- One of the two pivots on which a robot's wrist bends. A belt-driven shaft turns inside it.
- Datum: its seating face on the wrist, on the pivot's axis; distances run outward.
- Wrist side: a 30 mm socket, 3 deep. M4 threads on a 39 circle at 75°, 180° and 285° from the tool's side. Shims under the seat set the gears.
- Fork bearing: 50 × 65 × 7, standing from 7.5 to 14.5.
- Inner shaft: 10 mm, in two sealed 10 × 26 × 8 bearings, from 2 to 10 and from 12.5 to 20.5.
- A pulley turns outside it: its rim's back at 16.4, a 36 mm cup inside that, the cup's floor at 21.
- Radial load up to about 1.2 kN when the forearm's roll drive peaks.
- Grease on the inner side.
- 1,500 pieces a year.

Two sets of bearings have to share one axis, one outside the other. Turning makes that easy, and C45 gives hard-wearing seats and stiffness in a thin wall.

A 30 mm spigot centres the piece in the wrist and still does so when shims lift it. Above it the 50 mm seat takes the fork bearing with 0.01 mm of interference, up to a 54 mm collar whose shoulder stands at 14.5. The collar ends at 16, just short of the pulley's rim. From there the body narrows to 30 mm and reaches into the pulley's cup, ending 0.5 mm before its floor.

Inside, a seat at either end takes the small bearings, parted by a land with a 23 mm bore. Having their centres 10.5 mm apart, with the outer one reaching 4 mm into the pulley, steadies the shaft against belt pull.

The three M4 heads are sunk 4.5 mm into the collar's face so that the pulley clears them.

CAD program (build123d, mm):

```python
"""Trunnion. Z runs outward on the pivot's axis from the spigot's end, so the seating face is at z = 3.
S, L, U, R, B and T are the robot's axes, from the floor to the tool."""

import math
from collections import namedtuple
from build123d import *

SHOULDER_X, SHOULDER_Z = 150, 505  # L axis, from the S axis and the floor
ARM = 760  # L to U
RISE = 200  # U to the R line
REACH = 1082  # along R to B
POSE = dict(S=24, L=-37.5, U=1, R=-4, B=-99, T=0)
BASE = Rot(0, 0, -POSE["S"])
HEAD = BASE * Rot(0, 0, POSE["S"])
LOWER = HEAD * Pos(SHOULDER_X, 0, SHOULDER_Z) * Rot(0, POSE["L"], 0)
ELBOW = LOWER * Pos(0, 0, ARM) * Rot(0, -POSE["U"], 0)
FORE = ELBOW * Pos(0, 0, RISE) * Rot(POSE["R"], 0, 0)
WRIST = FORE * Pos(REACH, 0, 0) * Rot(0, -POSE["B"], 0)
STOCK = 2.5  # machining stock on castings
PLAY = 0.04  # taken off a spigot
TIGHT = 0.01  # interference of a pin, a k5 journal or a large bearing
SNUG = 0.006  # interference of a small bearing in its M6 seat
Thread = namedtuple("Thread", "pitch core clear head key sink")  # ISO 4762 head and key, counterbore
METRIC = {3: Thread(0.5, 2.5, 3.4, 5.5, 2.5, 6.5), 4: Thread(0.7, 3.3, 4.5, 7, 3, 8), 5: Thread(0.8, 4.2, 5.5, 8.5, 4, 10), 6: Thread(1, 5, 6.6, 10, 5, 11),
          8: Thread(1.25, 6.8, 9, 13, 6, 15), 10: Thread(1.5, 8.5, 11, 16, 8, 18), 12: Thread(1.75, 10.2, 13.5, 18, 10, 20), 16: Thread(2, 14, 18, 24, 14, 32)}
POINT = 0.3  # length of a 118 degree drill point, in diameters


def left(y, x=0, z=0):
    return Plane((x, y, z), (1, 0, 0), (0, 1, 0))


def polar(r, angle):
    return r * math.cos(math.radians(angle)), r * math.sin(math.radians(angle))


def polygon(points):
    return Face(Wire.make_polygon(points))


def upright(points):
    """A section (r, z) to revolve about Z."""
    return polygon([(r, 0, z) for r, z in points])


def spun(points, plane=Plane.XY):
    return Solid.revolve(upright(points), 360, Axis.Z).moved(plane.location)


def broken(points, size, turn=1):
    """A section with a chamfer at each square corner that turns that way (1: left), away from the axis."""
    out = []
    for a, b, c in zip(points[-1:] + points[:-1], points, points[1:] + points[:1]):
        u, v = Vector(b) - Vector(a), Vector(c) - Vector(b)
        if b[0] > 0 and abs(u.dot(v)) < 1e-6 and u.cross(v).Z * turn > 0 and min(u.length, v.length) >= 2.5 * size:
            out += [tuple(Vector(b) - u.normalized() * size)[:2], tuple(Vector(b) + v.normalized() * size)[:2]]
        else:
            out.append(b)
    return out


class Turned(namedtuple("Turned", "outside inside edge", defaults=((), 0.5))):
    """A round piece along Z. outside, inside: steps (diameter, from, to), in rising order; edge: its chamfers."""

    def points(self):
        inside = self.inside or [(0, self.outside[0][1], self.outside[-1][2])]
        side = lambda steps: [(d / 2, z) for d, *ends in steps for z in ends]
        return broken(side(self.outside) + side(inside)[::-1], self.edge)

    def section(self):
        return upright(self.points())


class Seat(namedtuple("Seat", "plane face steps edge", defaults=(0.5,))):
    """A machined face of that diameter in a casting, with bores (diameter, depth) stepping down from it."""

    def cut(self):
        points = [(0, STOCK + 1), (self.face / 2, STOCK + 1), (self.face / 2, 0)]
        for d, depth in self.steps:
            points += [(d / 2, points[-1][1]), (d / 2, -depth)]
        return spun(broken(points + [(0, points[-1][1])], self.edge), self.plane)

    def cored(self, beyond=STOCK + 1):
        """The same bores as cast. The last one opens into the room behind it."""
        points = [(0, beyond)]
        for k, (d, depth) in enumerate(self.steps, 1):
            points += [(d / 2 - STOCK, points[-1][1]), (d / 2 - STOCK, -depth + STOCK * (k < len(self.steps)))]
        return spun(points + [(0, points[-1][1])], self.plane)


class Drilled(namedtuple("Drilled", "at way d depth tap thread flat ream", defaults=(0, 0, False, False))):
    """A hole from a point along a way. depth: of its full diameter; tap, thread: size and depth; flat: a counterbore."""

    def cut(self):
        r, mouth = self.d / 2, [(self.tap / 2, 0), (self.tap / 2, self.thread), (self.d / 2, self.thread)] if self.tap else [(self.d / 2, 0)]
        floor = [(r, self.depth), (0, self.depth + (0 if self.flat else POINT * self.d))]
        wall = mouth[:2] + [(0, self.thread)] if self.tap and self.thread >= self.depth else mouth + floor
        return spun([(0, 0), *wall], Plane(self.at, z_dir=self.way))

    def plane(self):
        """Where a screw stands in its mouth."""
        return Plane(self.at, z_dir=-self.way).location

    def within(self, place):
        """The same hole in the coordinates of a piece that stands at that place."""
        plane = Plane(place.inverse() * Plane(self.at, z_dir=self.way).location)
        return self._replace(at=plane.origin, way=plane.z_dir)


def tapped(plane, spots, d, thread, through=False):
    """Tapped holes into the metal behind a plane."""
    depth = thread + (0 if through else 3 * METRIC[d].pitch)
    return [Drilled(plane.from_local_coords(s), -plane.z_dir, METRIC[d].core, depth, d, thread) for s in spots]


def drilled(plane, spots, d, depth, **how):
    return [Drilled(plane.from_local_coords(s), -plane.z_dir, d, depth, **how) for s in spots]


class Screws(namedtuple("Screws", "link joint spots d length grip sunk kind", defaults=(0, "ISO4762"))):
    """A pattern of screws on a joint face, whose normal points to their heads. grip: what they clamp; sunk: their counterbore."""

    def places(self):
        return [self.link * self.joint.location * Pos(x, y, self.grip) for x, y in self.spots]

    def clear(self):
        mouth = self.joint.offset(self.grip + self.sunk)
        sinks = drilled(mouth, self.spots, METRIC[self.d].sink, self.sunk, flat=True) if self.sunk else []
        return sinks + drilled(self.joint.offset(self.grip), self.spots, METRIC[self.d].clear, self.grip + 0.5)

    def tapped(self, through=0):
        return tapped(self.joint, self.spots, self.d, through or math.ceil(self.length - self.grip + 1.5 * METRIC[self.d].pitch), bool(through))


def cuts(features):
    return [f.cut() for f in features]


def within(place, holes):
    return [h.within(place) for h in holes]


BEARINGS = {"686": (6, 13, 5), "688": (8, 16, 5), "6000": (10, 26, 8), "6810": (50, 65, 7), "6815": (75, 95, 10), "RA7008": (70, 86, 8)}
TRUNNION_FOOT, TRUNNION_SHIM = 62.5, 0.46  # the shim is picked to set the bevel pinion
WRIST_T_SEAT = Seat(left(TRUNNION_FOOT - TRUNNION_SHIM), 54, [(30, 3), (22, 14)], 0.3)
TRUNNION_CIRCLE, TRUNNION_ANGLES = 39, (75, 180, 285)  # the two front screws stand wide of a bore in the wrist
TRUNNION_SCREWS = Screws(WRIST, WRIST_T_SEAT.plane, [polar(TRUNNION_CIRCLE / 2, a) for a in TRUNNION_ANGLES], 4, 20, 12, 4.5)
T_BEARING = BEARINGS["6000"][1] - SNUG  # bore of the two small bearings' seats
TRUNNION = Turned([(30 - PLAY, 0, 3), (BEARINGS["6810"][0] + TIGHT, 3, 17.5), (54, 17.5, 19), (30, 19, 23.5)], [(T_BEARING, 0, 13), (23, 13, 15.5), (T_BEARING, 15.5, 23.5)], 0.3)
TRUNNION_AT = left(TRUNNION_FOOT - 3).location
shape = TRUNNION
holes = within(TRUNNION_AT, TRUNNION_SCREWS.clear())

with BuildPart() as part:
    revolve(shape.section(), Axis.Z)
    if holes:
        add(cuts(holes), mode=Mode.SUBTRACT)

result = part.part
```
